Tray for two AAA cells (10.3 × 44.3, side by side, opposite ways) in a toy car's tunnel, 24 wide. It also carries a switch and latches the sliding lid. Datum (mm): middle of the car's floor, x forward, y left, z up.
- Floor: 3.15 peg holes at (−41.5, 0), (9, −4.5); 2 mm screws at (−30, 0), (19, 1.5).
- Contact plates 0.3 × 6.4; one coil per cell, 4 long fitted.
- Switch: underside z 16.2, two 2.1 holes 6.5 apart about (9.1, 1.2), skewed 6°.
- Lid underside: z 24.2. Its catch, from z 18.2, starts at (11.9, −8.3) and rises forward at 45° until it stands 1.6 outward; the lid has 0.2 play to either side; release at 4 to 8 N.
- Slid back, the lid rests on the tray's rear end, x −47. Open, it stops at x 16.1, nose at z 5.
- Plus nubs (3.8 wide, 0.8 long) connect; reversed cells don't.
- A 6 mm ribbon at x −13.5 lifts the cells.
- 20,000 a year.

So many small duties in one place call for one moulding, and the latch needs a plastic that bends often, so I choose PP.

The bay is 48.9 mm long: the cell, two plates and the coil. With 1.1 mm side walls the tray is 23.6 mm wide. The plates drop into slots behind lips. A 4.4 mm gap between the lips admits the plus nub, while a flat end stops about 0.65 mm short.

The rear wall rises to z 24.2, so it closes the tunnel and carries the lid. In front, a pegged pillar and a screw post hold the switch. A web runs from the bay through the post to x 16.1 and stops the open lid.

The latch is an upright blade, 7 mm wide, 1.9 mm thick and 19.8 mm tall. Bent 1.2 mm at the catch's lower edge, 17 mm up, it strains 1.5 × 1.9 × 1.2/17² = 1.2%, which PP stands repeatedly. I estimate a release at 6 N.

Two pegs locate the tray, and a slot in the floor passes the ribbon.

The part in CadQuery (millimetres):

```python
"""Cell holder."""

import math
import cadquery as cq

DRAFT = 1
RIB = 1.1
PLY = 3
TRACK_Z, TRACK_HEIGHT = 24, 3.4
KEYHOLE_REAR = 12.2
LID_Z = TRACK_Z + (TRACK_HEIGHT - PLY) / 2
LID_TAB_FRONT = 28
LID_TAB_WIDTH = 3.5
LID_TRAVEL = LID_TAB_FRONT - LID_TAB_WIDTH - KEYHOLE_REAR
LID_PIVOT_X = LID_TAB_FRONT + LID_Z - TRACK_Z
LID_OPEN_X = LID_PIVOT_X - LID_TRAVEL + LID_Z - TRACK_Z  # its underside when it stands open
SCREW_CLEAR = 2.2
PLASTIC_PILOT = 1.6
CELL_Y = 5.35
HOLDER_WIDTH, HOLDER_WALL, HOLDER_BACK, HOLDER_FLOOR = 23.6, 1.1, 1.3, 1.2
HOLDER_REAR, HOLDER_FRONT, HOLDER_END_HEIGHT, HOLDER_SIDE_HEIGHT, HOLDER_GUSSET = -47, 4.3, 9.6, 7, 6
BAY_REAR, BAY_FRONT = HOLDER_REAR + HOLDER_BACK, HOLDER_FRONT - HOLDER_WALL
CRADLE_X, CRADLE_HEIGHT = (-38.5, -3.5), 0.3
PARTING_RIBS, PARTING_RIB_HEIGHT = [(-26.5, -18), (-9, -5.5)], 2.8
MARK_X, MARK_SIZE, MARK_BAR, MARK_DEPTH = (-34.5, -7.3), 3.6, 0.8, 0.25
HOLDER_SCREWS, HOLDER_PEGS, HOLDER_PEG_D, HOLDER_PEG_LENGTH = [(-30, 0), (19, 1.5)], [(-41.5, 0), (9, -4.5)], 3, 1.5
DECK_RIGHT, DECK_LEFT, DECK_FRONT, DECK_EAR_R, DECK_RIB = -11, 4.6, 14.8, 2.8, 2
POST_SIZE, POST_PILOT_Z, POST_CORE_Z, PILLAR_D, PILLAR_PEG, LID_STOP_HEIGHT = 4.2, 9.2, 8, 2.8, 3.5, 8
BLADE_REAR, BLADE_FRONT, BLADE_Y, BLADE_THICK, BLADE_HEIGHT, BLADE_EDGE = 5.4, 12.4, -8.35, 1.9, 21, 0.5
RIBBON_X = -13.5
RIBBON_WIDTH = 6
RIBBON_THICK = 0.15
RIBBON_SLOT_Y = -9.6
RIBBON_GLUED = 7
PLATE = 0.3
PLATE_WIDTH = 6.4
PLATE_GRIP = 0.1
PLATE_STAND = 8.8
TAG_WIDTH = 3
BRIDGE_BAR = 2.4
SLOT_LIP, SLOT_MOUTH = 0.7, 4.4
STOP_AT, STOP_Z, STOP_SKEW = (9.1, 1.2), 16.2, 6
STOP_HOLES = 6.5
STOP_HOLE_D = 2.1
PILLAR_AT, POST_AT = [(STOP_AT[0] + reach * math.cos(math.radians(STOP_SKEW)), STOP_AT[1] + reach * math.sin(math.radians(STOP_SKEW)))
                      for reach in (-STOP_HOLES / 2, STOP_HOLES / 2)]


def panel(x0, x1, y0, y1, rear=0, front=0):
    """A rectangle between the given lines, its corners rounded at the rear (x0) and front (x1) end."""
    sketch = cq.Sketch().push([((x0 + x1) / 2, (y0 + y1) / 2)]).rect(x1 - x0, y1 - y0).reset()
    for end, radius in (("<X", rear), (">X", front)):
        if radius:
            sketch = sketch.vertices(end).fillet(radius).reset()
    return sketch


def slab(outline, z0, z1, draft=0):
    """The outline, true at z0, drawn up to z1 and narrowing by the draft."""
    return cq.Workplane("XY", origin=(0, 0, z0)).placeSketch(outline).extrude(z1 - z0, taper=draft)


def flare(x0, x1, y0, y1, z0, z1, draft=0.5):
    """A rectangular block, true at z0, that widens toward z1 by the draft."""
    growth = 2 * abs(z1 - z0) * math.tan(math.radians(draft))
    return (
        cq.Workplane("XY", origin=((x0 + x1) / 2, (y0 + y1) / 2, z0))
        .rect(x1 - x0, y1 - y0)
        .workplane(offset=z1 - z0)
        .rect(x1 - x0 + growth, y1 - y0 + growth)
        .loft()
    )


def turned(profile):
    """The closed (r, z) profile revolved about z."""
    return cq.Workplane("XZ").polyline(profile).close().revolve(360, (0, 0, 0), (0, 1, 0))


def peg(at, d, z0, z1, draft=0):
    """A round of diameter d at z0 that narrows toward z1 by the draft."""
    narrow = d / 2 - abs(z1 - z0) * math.tan(math.radians(draft))
    return turned([(0, z0), (d / 2, z0), (narrow, z1), (0, z1)]).translate((*at, 0))


def socket(at, d, mouth, floor, lead=0.3):
    """A blind hole of diameter d with a lead-in."""
    inward = math.copysign(lead, floor - mouth)
    return turned([(0, mouth), (d / 2 + lead, mouth), (d / 2, mouth + inward), (d / 2, floor), (0, floor)]).translate((*at, 0))


def ribbon_way():
    """The ribbon's end passes down through the floor and lies under it, on the base."""
    half = RIBBON_WIDTH / 2 + 0.3
    way = slab(panel(RIBBON_X - half, RIBBON_X + half, RIBBON_SLOT_Y - 0.5, RIBBON_SLOT_Y + 0.5), 0, HOLDER_FLOOR)
    return way.union(slab(panel(RIBBON_X - half, RIBBON_X + half, RIBBON_SLOT_Y, RIBBON_SLOT_Y + RIBBON_GLUED + 1), 0, RIBBON_THICK + 0.05))


half, bay = HOLDER_WIDTH / 2, HOLDER_WIDTH / 2 - HOLDER_WALL
(post_x, post_y), (ear_x, ear_y) = POST_AT, HOLDER_SCREWS[1]
holder = slab(panel(HOLDER_REAR, HOLDER_FRONT, -half, half, 1, 1), 0, LID_Z, 0.5)
holder = holder.cut(flare(BAY_REAR, BAY_FRONT, -bay, bay, HOLDER_FLOOR, LID_Z))

# The rear wall keeps its full height: it closes the tunnel, and carries the lid when that is slid back
above = (
    cq.Workplane("XZ")
    .polyline([(BAY_REAR + 0.5, LID_Z), (BAY_REAR + HOLDER_GUSSET, HOLDER_SIDE_HEIGHT), (BAY_FRONT - 5, HOLDER_SIDE_HEIGHT), (BAY_FRONT - 2, HOLDER_END_HEIGHT),
               (HOLDER_FRONT + 1, HOLDER_END_HEIGHT), (HOLDER_FRONT + 1, LID_Z)])
    .close()
    .extrude(HOLDER_WIDTH, both=True)
)
holder = holder.cut(above)
lip_way = TAG_WIDTH / 2 + 0.2
holder = holder.cut(flare(HOLDER_REAR - 1, BAY_REAR + 1, CELL_Y - lip_way, CELL_Y + lip_way, HOLDER_FLOOR + PLATE_STAND + BRIDGE_BAR, LID_Z))

# The contact plates are pressed down into slots behind lips, their coils standing free
for wall, inward in ((BAY_REAR, 1), (BAY_FRONT, -1)):
    span = lambda a, b: sorted((wall + inward * a, wall + inward * b))
    lips = slab(panel(*span(-0.5, PLATE + SLOT_LIP), -bay - 0.4, bay + 0.4), HOLDER_FLOOR, HOLDER_END_HEIGHT, 0.5)
    holder = holder.union(lips.edges(">Z").edges(">X" if inward > 0 else "<X").chamfer(0.3))
    for y in (-CELL_Y, CELL_Y):
        grip = (PLATE_WIDTH - PLATE_GRIP) / 2  # the edges that grip have no draft
        across = slab(panel(*span(-1, 2 * SLOT_LIP), y - grip, y + grip), HOLDER_FLOOR, HOLDER_END_HEIGHT)
        for depth, width in ((PLATE, PLATE_WIDTH), (2 * SLOT_LIP, SLOT_MOUTH)):
            slot = flare(*span(0, depth), y - width / 2, y + width / 2, HOLDER_FLOOR, HOLDER_END_HEIGHT)
            holder = holder.cut(slot.intersect(across))

# Low ribs lift the cells off the ribbon and part them
for x in CRADLE_X:
    holder = holder.union(slab(panel(x - RIB / 2, x + RIB / 2, -bay - 0.4, bay + 0.4), HOLDER_FLOOR, HOLDER_FLOOR + CRADLE_HEIGHT))
for x0, x1 in PARTING_RIBS:
    holder = holder.union(slab(panel(x0, x1, -0.5, 0.5), HOLDER_FLOOR, HOLDER_FLOOR + PARTING_RIB_HEIGHT, DRAFT))

# Plus and minus in the floor under each cell
marks = (
    cq.Workplane("XY", origin=(0, 0, HOLDER_FLOOR))
    .pushPoints([(x, side * CELL_Y) for x in MARK_X for side in (-1, 1)])
    .rect(MARK_BAR, MARK_SIZE)
    .extrude(-MARK_DEPTH)
    .pushPoints([(x, side * CELL_Y) for x, side in zip(MARK_X, (1, -1))])
    .rect(MARK_SIZE, MARK_BAR)
    .extrude(-MARK_DEPTH)
)
holder = holder.cut(marks)

# Deck, with an ear for the front screw and a rib that stiffens the detent blade's root
deck = slab(panel(HOLDER_FRONT - 0.5, DECK_FRONT, DECK_RIGHT, DECK_LEFT, 0, 0.5), 0, HOLDER_FLOOR)
ear = (
    cq.Workplane("XY", origin=((post_x + ear_x) / 2, ear_y, 0))
    .slot2D(ear_x - post_x + 2 * DECK_EAR_R, 2 * DECK_EAR_R)
    .extrude(HOLDER_FLOOR)
)
holder = holder.union(deck.union(ear))
holder = holder.union(slab(panel(DECK_FRONT - 0.2 - RIB, DECK_FRONT - 0.2, DECK_RIGHT + 0.5, post_y), HOLDER_FLOOR, HOLDER_FLOOR + DECK_RIB, DRAFT))
holder = holder.union(slab(panel(BLADE_REAR, BLADE_FRONT, BLADE_Y - BLADE_THICK, BLADE_Y, BLADE_EDGE, BLADE_EDGE), HOLDER_FLOOR, BLADE_HEIGHT, 0.5))

# The stop switch lies on a pegged pillar and a screw post, which is cored from below; the web through both ends as the stop for the open lid's nose
holder = holder.union(peg(PILLAR_AT, PILLAR_D, STOP_Z, HOLDER_FLOOR, -0.5))
pin = STOP_HOLE_D / 2 - 0.025
holder = holder.union(
    turned([(0, STOP_Z), (pin, STOP_Z), (pin - 0.04, STOP_Z + PILLAR_PEG - 0.3), (pin - 0.3, STOP_Z + PILLAR_PEG), (0, STOP_Z + PILLAR_PEG)])
    .translate((*PILLAR_AT, 0))
)
holder = holder.union(flare(post_x - POST_SIZE / 2, post_x + POST_SIZE / 2, post_y - POST_SIZE / 2, post_y + POST_SIZE / 2, STOP_Z, HOLDER_FLOOR))
holder = holder.union(slab(panel(HOLDER_FRONT - 0.5, LID_OPEN_X, post_y - 0.7, post_y + 0.7), HOLDER_FLOOR, LID_STOP_HEIGHT, 0.5))
holder = holder.cut(socket(POST_AT, PLASTIC_PILOT, STOP_Z, POST_PILOT_Z))
holder = holder.cut(peg(POST_AT, 2.2, 0, POST_CORE_Z, 0.5))

# Two pegs locate the holder in the base
foot = HOLDER_PEG_D / 2
for at in HOLDER_PEGS:
    holder = holder.union(
        turned([(0, 0), (foot, 0), (foot, 0.4 - HOLDER_PEG_LENGTH), (foot - 0.4, -HOLDER_PEG_LENGTH), (0, -HOLDER_PEG_LENGTH)])
        .translate((*at, 0))
    )
holder = holder.cut(ribbon_way())
for at in HOLDER_SCREWS:
    holder = holder.cut(peg(at, SCREW_CLEAR, 0, HOLDER_FLOOR))

result = holder
```
